- Lets the two axles of a toy robot's foot roll forward and locks them backward.
- Datum: the floor point under the ankle; y runs toward the heel, and the foot walks toward −y.
- Each axle carries a ratchet wheel, 1 mm thick, 10 teeth, 3.4 mm tip radius and 2.75 mm root radius. Axles are at y = −26 and 21.5, 5 mm up.
- Mount: a flat steel floor 2.25 mm up, with two rivets of 2 mm at y = −9.5 and 4.5. The floor is open, 5.4 mm wide, from y = −30.5 to −12.5. The foot's roof is 18.75 mm up.
- Locking torque: 7 N mm, possibly all on one axle.
- Drag when rolling must be small, as a foot is driven with about 1 N.
- Never oiled; 40,000 a year.

Two ratchets and one flat mount suggest one strip with a tongue at each end. Thin strip buckles when pushed, so both tongues must be pulled. When the foot is forced back, the bottom of each wheel moves toward the toe and the top toward the heel. The front tongue therefore lies under its wheel, and the rear one is bent up by 21° to lie over its own.

Each tongue ends in an eye of 2 × 2.8 mm. A tooth stands in it and pulls on the 1.2 mm bar at the end. The pull is 7 / 2.75 = 2.5 N on 0.3 mm² beside the eye, about 8 MPa.

Phosphor bronze, 0.15 mm thick and 4 mm wide, keeps the drag low. Riding over a tooth bends the front tongue 0.8 mm over 13.5 mm, which takes about 0.12 N and 110 MPa. A progressive die makes it, with a 6 mm wide pad round the rivets.

The model, in CadQuery:

```python
"""Pawl. One tongue lies under the front ratchet and one over the rear: both roll forward only, and pull their tongue when they lock, so it cannot buckle."""

from math import asin, atan2, cos, degrees, hypot, radians, sin, tan
import cadquery as cq

TIN = 0.25
ANKLE_Z = 12
SOLE_Z = 1.5
AXLE_Y = (-26, 21.5)
ROLLER_D = 10
CHEEK_T = 0.5
RATCHET_R = 3.4
RATCHET_TEETH = 10
PAWL_W, PAWL_T, PAWL_PAD, RIVET_Y = 4, 0.15, 6, (-9.5, 4.5)
PAWL_EYE, PAWL_BAR = (2, 2.8), 1.2  # a tooth stands in the eye and pulls on the bar at its end
PAWL_BEND_R = 1  # inside radius of the knee
RUN_D = 2.1
PLAY = 0.1


def polar(centre, r, angle):
    return centre[0] + r * cos(radians(angle)), centre[1] + r * sin(radians(angle))


def bearing_of(a, b):
    return degrees(atan2(b[1] - a[1], b[0] - a[0]))


SOLE_TOP = SOLE_Z + TIN
AXLE_Z = ROLLER_D / 2
RATCHET_ROOT = RATCHET_R * cos(radians(360 / RATCHET_TEETH))
PAWL_Z = SOLE_TOP + CHEEK_T

PAWL_KNEE = RIVET_Y[1] + PAWL_PAD / 2 - 0.5, PAWL_Z + PAWL_T / 2
PAWL_SPAN = hypot(AXLE_Y[1] - PAWL_KNEE[0], AXLE_Z - PAWL_KNEE[1])
PAWL_PRESS = PAWL_Z + PAWL_T - (AXLE_Z - RATCHET_ROOT)  # each tongue stands this far into its ratchet, and so presses on it
PAWL_LIFT = asin((RATCHET_ROOT + PAWL_T / 2 - PAWL_PRESS) / PAWL_SPAN)
PAWL_ANGLE = bearing_of(PAWL_KNEE, (AXLE_Y[1], AXLE_Z)) + degrees(PAWL_LIFT)
PAWL_REAR_L = PAWL_SPAN * cos(PAWL_LIFT) + PLAY + PAWL_BAR
PAWL_FRONT_Y = AXLE_Y[0] - PLAY - PAWL_BAR


def rounded_block(width, length, r, y):
    """Upright block with rounded corners, centred on y."""
    return (
        cq.Workplane("XY", origin=(0, y, 0))
        .rect(width, length)
        .extrude(ANKLE_Z)
        .edges("|Z")
        .fillet(r)
    )


def pawl_outline(slope=0):
    """Seen from above, with the rear tongue raised by slope."""
    short = cos(radians(slope))
    length = PAWL_KNEE[0] + PAWL_REAR_L * short - PAWL_FRONT_Y
    front_eye_y = PAWL_FRONT_Y + PAWL_BAR + PAWL_EYE[1] / 2
    rear_eye_y = PAWL_KNEE[0] + (PAWL_REAR_L - PAWL_BAR - PAWL_EYE[1] / 2) * short
    rivets = (
        cq.Workplane("XY")
        .pushPoints([(0, y) for y in RIVET_Y])
        .circle(RUN_D / 2)
        .extrude(ANKLE_Z)
    )
    return (
        cq.Workplane("XY", origin=(0, PAWL_FRONT_Y + length / 2, 0))
        .rect(PAWL_W, length)
        .extrude(ANKLE_Z)
        .union(rounded_block(PAWL_PAD, RIVET_Y[1] - RIVET_Y[0] + PAWL_W, 1, sum(RIVET_Y) / 2))
        .cut(rounded_block(*PAWL_EYE, 0.2, front_eye_y))
        .cut(rounded_block(PAWL_EYE[0], PAWL_EYE[1] * short, 0.2, rear_eye_y))
        .cut(rivets)
    )


# the strip from the side, bent up at the knee
bend_setback = (PAWL_BEND_R + PAWL_T / 2) * tan(radians(PAWL_ANGLE / 2))
bend = PAWL_KNEE[0] - bend_setback, PAWL_Z + PAWL_T + PAWL_BEND_R
tip = polar(PAWL_KNEE, PAWL_REAR_L, PAWL_ANGLE)
outer_r = PAWL_BEND_R + PAWL_T

strip = (
    cq.Workplane("YZ")
    .moveTo(PAWL_FRONT_Y, PAWL_Z)
    .lineTo(bend[0], PAWL_Z)
    .threePointArc(polar(bend, outer_r, PAWL_ANGLE / 2 - 90), polar(bend, outer_r, PAWL_ANGLE - 90))
    .lineTo(*polar(tip, PAWL_T / 2, PAWL_ANGLE - 90))
    .lineTo(*polar(tip, PAWL_T / 2, PAWL_ANGLE + 90))
    .lineTo(*polar(bend, PAWL_BEND_R, PAWL_ANGLE - 90))
    .threePointArc(polar(bend, PAWL_BEND_R, PAWL_ANGLE / 2 - 90), (bend[0], PAWL_Z + PAWL_T))
    .lineTo(PAWL_FRONT_Y, PAWL_Z + PAWL_T)
    .close()
    .extrude(PAWL_PAD, both=True)
)

pawl = strip.intersect(pawl_outline(PAWL_ANGLE))

result = pawl
```
